A charger casing hangs beside our display stand on a horizontal arm. The stand's rail runs higher than the arm, and this piece joins the two.

Measure from the rail's underside, which is 25 mm wide. The arm is a 25 mm square tube; its underside lies 58 mm lower, and its end butts against this piece 12.5 mm outside the rail's centreline. Both joints are welded. The casing with its contents weighs about 3 kg, centred 136 mm outside the rail's centreline. Allow ten times its weight for knocks while the stand is rolled. It sits inside a plastic shell and is powder coated with the frame. Five a year.

Thirty kilograms' worth of knock at 136 mm makes about 40 Nm, and it arrives as bending in a very short post. A square tube suits it: flat faces for both welds, and a saw cut is the only work.

I take S235 tube, 25 × 25 × 1.5 mm. It matches the rail's width and puts its outer face at the arm's end. With its rounded corners its section modulus is about 1,005 mm³, so the knock gives 40 MPa.

The length is 58 mm, which brings the lower end flush with the arm's underside and gives the arm's whole end a face to weld to. The rail closes the top. The bottom stays open, so the tube needs no vent hole.

The part in CadQuery (millimetres):

```python
"""Casing drop."""

import cadquery as cq

DECK = 325
BAND_Z = 206
SHELL_WALL = 4
PLY = 12
STAND_TUBE = 25
STAND_WALL = 1.5
STAND_FRAME_Z = DECK - SHELL_WALL - PLY - STAND_TUBE / 2
CAP_SPIGOT = 18
ARM_BOTTOM = BAND_Z + CAP_SPIGOT + 2
DROP_LENGTH = STAND_FRAME_Z - STAND_TUBE / 2 - ARM_BOTTOM


def square_tube(size, wall, length):
    """Lies along x about its middle."""
    inside = size - 2 * wall
    bore = cq.Workplane("XY").box(length, inside, inside).edges("|X").fillet(0.5)
    return cq.Workplane("XY").box(length, size, size).edges("|X").fillet(wall + 0.5).cut(bore)


CASING_DROP = (STAND_TUBE, STAND_WALL, DROP_LENGTH)

result = square_tube(*CASING_DROP)
```
